At a robot's wrist, a belt pulley drives a bevel gear through this short shaft.

Datum: the inner face of the bearing pair, outward positive, in mm.
- Bearings: two, 20 × 32 × 7, side by side from 0 to 14.
- Bevel gear: bore 10, from −8.5 to −0.3. A 0.3 shim, 22 outside, lies between it and the bearings and sets the mesh; it is picked from a set of 0.1 to 0.5, and the gear moves with it.
- Pulley: bore 10, hub face at 14, web ending at 23.1.
- Gear and pulley are each turned by a 3 × 3 × 6 key and held by an M4 screw with a washer.
- The bearings' inner rings must be clamped between gear and pulley.
- Torque 2.5 N m peak, both ways, at about 450 rpm; belt pull 73 N.
- Grease on the gear side, dry on the belt side.
- 1,500 a year.

Gear and pulley both have 10 mm bores and the bearings 20 mm, which gives a plain spindle with a thick middle. The middle runs from 0 to 13.6, 0.4 mm less than the pair of bearings, and is ground to 20.01 mm. Each ring may be up to 0.12 mm narrow, and on a pair 0.24 mm narrow a 14 mm middle would stop the shim and the pulley hub at its shoulders and leave the inner rings unclamped. At 13.6 ± 0.1 mm, even the narrowest pair, 13.76 mm, is clamped.

Each thin end stops 0.5 mm short of the outer face of the part it carries, at −8.0 and 22.6, so that the end screw clamps that part and not the shaft. A gap of 0.2 mm would be too little: a 0.1 shim brings the gear's face in by 0.2 mm, level with the shaft's end, and narrow rings let the pulley in by up to 0.24 mm. Of the 0.5 mm, at least 0.3 mm is left at the gear and 0.26 mm at the pulley. The gear is screwed on first: this draws the shaft's inner shoulder against the shim, so that the shaft can't stand further out at the pulley.

The weakest section lies where a keyway, 1.8 mm deep, runs beside an M4 thread. Taken as 8.2 mm round with a 4 mm hole, it sees about 25 MPa at 2.5 N m. At peak torque the key bears on its groove with about 500 / (1.8 × 3) = 93 MPa. C45 takes both without hardening.

The shaft is turned, tapped at both ends, milled for two keys, ground on the bearing seat and blackened.

The model, in build123d:

```python
"""Input shaft of J6, the robot's last axis. z runs outward along it; the brief's datum, the inner face of the bearing pair, lies at z = 62.9."""

import math
from collections import namedtuple
from build123d import *

FLANGE_ASIDE = 30
LEAD_IN = 0.5
TIGHT = 0.01
PITCH = {3: 0.5, 4: 0.7, 5: 0.8, 6: 1, 8: 1.25, 10: 1.5, 12: 1.75}
CORE = {3: 2.5, 4: 3.3, 5: 4.2, 6: 5, 8: 6.8, 10: 8.5, 12: 10.2}
BACKLASH = 0.06  # off each tooth of an ordinary gear
WAIST_R = 4
T_PINION = 20
T_WHEEL = 88
SIDE_SHAFT = -round(math.sqrt(((T_PINION + T_WHEEL) / 2) ** 2 - FLANGE_ASIDE**2), 2)  # the two bevel gears' axes cross at z = -SIDE_SHAFT
MITRE_TOE = 9.5
MITRE_BACK = 18
MITRE_SEAT = MITRE_BACK - SIDE_SHAFT
MITRE_BEARING = (20, 32, 7)


def facing(way, x=0, y=0, z=0):
    """A place whose z points along way ("+x" ... "-z")."""
    out = [float(way[0] + "1") * (axis == way[1]) for axis in "xyz"]
    return Location(Plane((x, y, z), (0, 1, 0) if way[1] == "x" else (1, 0, 0), out))


def polar(r, angle):
    return r * math.cos(math.radians(angle)), r * math.sin(math.radians(angle))


def up(z):
    return Pos(0, 0, z)


FLIP = Rot(180, 0, 0)


def enclosed(circles, inset=0):
    """The face whose edge runs anticlockwise round circles (u, v, r); a negative r is a hollow."""
    circles = [(Vector(u, v), r - inset) for u, v, r in circles]
    lines = []
    for (a, ra), (b, rb) in zip(circles, circles[1:] + circles[:1]):
        angle = math.atan2((b - a).Y, (b - a).X) - math.acos((ra - rb) / (b - a).length)
        out = Vector(math.cos(angle), math.sin(angle))
        lines.append((a + out * ra, b + out * rb))
    edges = []
    for (p, q), (s, _) in zip(lines, lines[1:] + lines[:1]):
        edges += [Edge.make_line(p, q), Edge.make_tangent_arc(q, q - p, s)]
    return Face(Wire(edges))


def across(axis, level):
    return {"x": Plane.YZ.offset(level), "y": Plane.XZ.offset(-level), "z": Plane.XY.offset(level)}[axis]


def sketch(circles, inset=0):
    if len(circles) > 1:
        return enclosed(circles, inset)
    u, v, r = circles[0]
    return Pos(u, v) * Face(Wire.make_circle(r - inset))


def slab(circles, axis, start, end, draft=0, edge=0, inset=0):
    """An outline extruded along an axis; it narrows by draft toward its end, whose edge is rounded."""
    plane, length = across(axis, start), (start - end) if axis == "y" else (end - start)
    if length < 0:
        plane, circles = -plane, [(u, -v, r) for u, v, r in circles[::-1]]
    face, length = sketch(circles, inset), abs(length)
    if draft:
        top = up(length) * sketch(circles, inset + length * math.tan(math.radians(draft)))
        solid = Solid.make_loft([face.outer_wire(), top.outer_wire()], ruled=True)
    else:
        solid = Solid.extrude(face, (0, 0, length))
    if edge:
        solid = solid.fillet(edge, solid.faces().sort_by(Axis.Z)[-1].edges())
    return plane.location * solid


def steps(start, *runs):
    """Corners (r, z) of stepped diameters: from z = start, each run is (diameter, z at its end)."""
    corners = []
    for d, end in runs:
        corners += [(d / 2, start), (d / 2, end)]
        start = end
    return corners


def section(outside, inside=None, lead=LEAD_IN):
    """Half section of a turned piece, with a lead-in on each outer corner."""
    corners = outside + (inside or [(0, outside[0][1]), (0, outside[-1][1])])[::-1]
    out = []
    for a, b, c in zip(corners[-1:] + corners, corners, corners[1:] + corners[:1]):
        back, on = Vector(a) - Vector(b), Vector(c) - Vector(b)
        if lead and b[0] and on.cross(back).Z > 0 and abs(on.dot(back)) < 1e-6 and min(back.length, on.length) > 2.3 * lead:
            out += [tuple(Vector(b) + way.normalized() * lead)[:2] for way in (back, on)]
        else:
            out.append(b)
    return out


def half(corners):
    return Face(Wire.make_polygon([(r, 0, z) for r, z in corners]))


def gear_outline(module, teeth, thin):
    """Involute spur teeth of 20 degrees, with a gap on +x."""
    pitch, angle = module * teeth / 2, math.radians(20)
    base, root, tip = pitch * math.cos(angle), pitch - 1.25 * module, pitch + module

    def flank(r, middle, side):
        roll = math.acos(min(base / r, 1))
        thick = (math.pi * module - 2 * thin) / (4 * pitch) + math.tan(angle) - angle - math.tan(roll) + roll
        return Vector(polar(r, middle + side * math.degrees(thick)))

    edges, low = [], max(base, root)
    for k in range(teeth):
        middle = (k + 0.5) * 360 / teeth
        for side in (-1, 1):
            edges.append(Edge.make_three_point_arc(*(flank(r, middle, side) for r in (low, (low + tip) / 2, tip))))
            if low > root:
                edges.append(Edge.make_line(flank(root, middle, side), flank(low, middle, side)))
        edges += [Edge.make_line(flank(tip, middle, -1), flank(tip, middle, 1)), Edge.make_line(flank(root, middle, 1), flank(root, middle + 360 / teeth, -1))]
    return Face(Wire(edges))


Cut = namedtuple("Cut", "kind at d depth cored outline over", defaults=(0, None, 0))


def drilled(places, d, depth, over=0):
    return [Cut("drill", p, d, depth, over=over) for p in places]


def tapped(places, m, depth, drill=None):
    return drilled(places, CORE[m], drill or depth + 3 * PITCH[m]) + [Cut("tap", p, m, depth) for p in places]


def keyway(d, middle):
    """For a parallel key DIN 6885 A 3 x 3 x 6, on +x of a shaft."""
    return [Cut("keyway", facing("+x", d / 2, 0, middle), 3, 1.8, over=1)]


def cutter(cut):
    """The room that a feature leaves."""
    r, low, high = cut.d / 2, -cut.depth, cut.over
    if cut.kind in ("pocket", "channel"):
        return cut.at * slab(cut.outline, "z", low, high)
    if cut.kind == "groove":
        return cut.at * Solid.extrude(cut.outline, (0, 0, low))
    if cut.kind == "keyway":
        return cut.at * slab([(0, -r, r), (0, r, r)], "z", low, high)
    mouth = [(r, -LEAD_IN), (r + LEAD_IN, 0)] if cut.kind == "seat" else [(r, high)]
    point = r * math.tan(math.radians(20)) if cut.kind == "drill" else 0
    return cut.at * Solid.revolve(half([(0, low - point), (r, low), *mouth, (0, high)]), 360, Axis.Z)


def machined(cuts):
    """Takes the features out of the piece that is being built, one kind after the other."""
    for kind in dict.fromkeys(c.kind for c in cuts):
        add([cutter(c) for c in cuts if c.kind == kind], mode=Mode.SUBTRACT)


Turned = namedtuple("Turned", "section cuts teeth slot thin waist", defaults=((), None, None, BACKLASH, None))
T_INPUT_END = MITRE_SEAT + 2 * MITRE_BEARING[2]
T_SHOULDER = T_INPUT_END - 0.4  # short of the bearings, so that gear and pulley clamp even narrow rings
T_SHAFT_FROM, T_SHAFT_TO = MITRE_TOE - SIDE_SHAFT + 0.5, 85.5  # each end stops 0.5 inside the part it carries
T_INPUT_SHAFT = Turned(section(steps(T_SHAFT_FROM, (10 - TIGHT, MITRE_SEAT), (20 + TIGHT, T_SHOULDER), (10 - TIGHT, T_SHAFT_TO)), lead=0.3),
                       [*tapped([up(T_SHAFT_TO), up(T_SHAFT_FROM) * FLIP], 4, 10.5), *keyway(10, 59), *keyway(10, 81.5)])
piece = T_INPUT_SHAFT

with BuildPart() as part:
    revolve(half(piece.section), Axis.Z)
    if piece.teeth:
        module, teeth, start, end = piece.teeth
        gaps = Face(Wire.make_circle(module * (teeth / 2 + 2)), [gear_outline(module, teeth, piece.thin).outer_wire()])
        extrude(up(start) * gaps, end - start, (0, 0, 1), mode=Mode.SUBTRACT)
    if piece.slot:
        width, out, start, end = piece.slot
        with Locations((out / 2, 0, (start + end) / 2)):
            Box(out, width, end - start, mode=Mode.SUBTRACT)
    if piece.waist:
        d, start, end = piece.waist
        with BuildSketch(Plane.XZ), Locations((d / 2 + WAIST_R, (start + end) / 2)):
            SlotCenterToCenter(end - start, 2 * WAIST_R, rotation=90)
        revolve(axis=Axis.Z, mode=Mode.SUBTRACT)
    machined(piece.cuts)

result = part.part
```
